- Needed: 2,400 a year, 24 in each drone.
- Job: hold a motor ring and a guard rail 35 mm apart round a propeller.
- Both plates lie flat on the post's ends. An M3 screw comes through each and reaches 6 mm in at the ring, 7 mm at the rail.
- The post's axis is 95.5 mm from the propeller's axis, and the blades sweep 89 mm radius. At least 3 mm must stay free between them.
- Load: up to 20 N along the post in flight, and sideways knocks when the cage hits something.
- Outdoor use in dry weather. Every gram counts, as the whole drone is close to its mass limit.

A plain round post does this: 35 mm long, 5 mm in diameter and tapped M3 at both ends. Its inner side is 93 mm from the propeller's axis, so the blades clear it by 4 mm.

Five millimetres leaves a 1 mm wall round the thread. The flight load is slight: 20 N over 12.6 mm² is 1.6 MPa. Knocks matter more. The tapped section has a modulus of 10.7 mm³, so 6061-T6, yielding near 275 MPa, takes about 2.9 N m before it bends.

Each thread is 9 mm deep, more than the 7 mm that the longer reach needs. The 2.5 mm drill goes to 11.5 mm to give the tap room, and the middle stays solid.

At 2,400 a year it is turned from bar. A 0.2 mm chamfer breaks the edges and leaves most of the end face to bear.

The part in CadQuery (millimetres):

```python
"""Cage post."""

import cadquery as cq

CAGE_POST_H = 35
CAGE_POST_D = 5
POST_THREAD, POST_DRILL, TAP_DRILL, POST_EDGE = 9, 11.5, 2.5, 0.2
diameter = CAGE_POST_D
length = CAGE_POST_H

bore = (
    cq.Workplane("XZ")
    .polyline(
        [
            (0, 0),
            (3 / 2, 0),
            (3 / 2, POST_THREAD),
            (TAP_DRILL / 2, POST_THREAD),
            (TAP_DRILL / 2, POST_DRILL),
            (0, POST_DRILL + 0.3 * TAP_DRILL),
        ]
    )
    .close()
    .revolve(360, (0, 0, 0), (0, 1, 0))
)

post = (
    cq.Workplane("XY")
    .circle(diameter / 2)
    .extrude(length)
    .edges("%CIRCLE")
    .chamfer(POST_EDGE)
    .cut(bore)
    .cut(bore.mirror("XY", (0, 0, length / 2)))
)

result = post
```
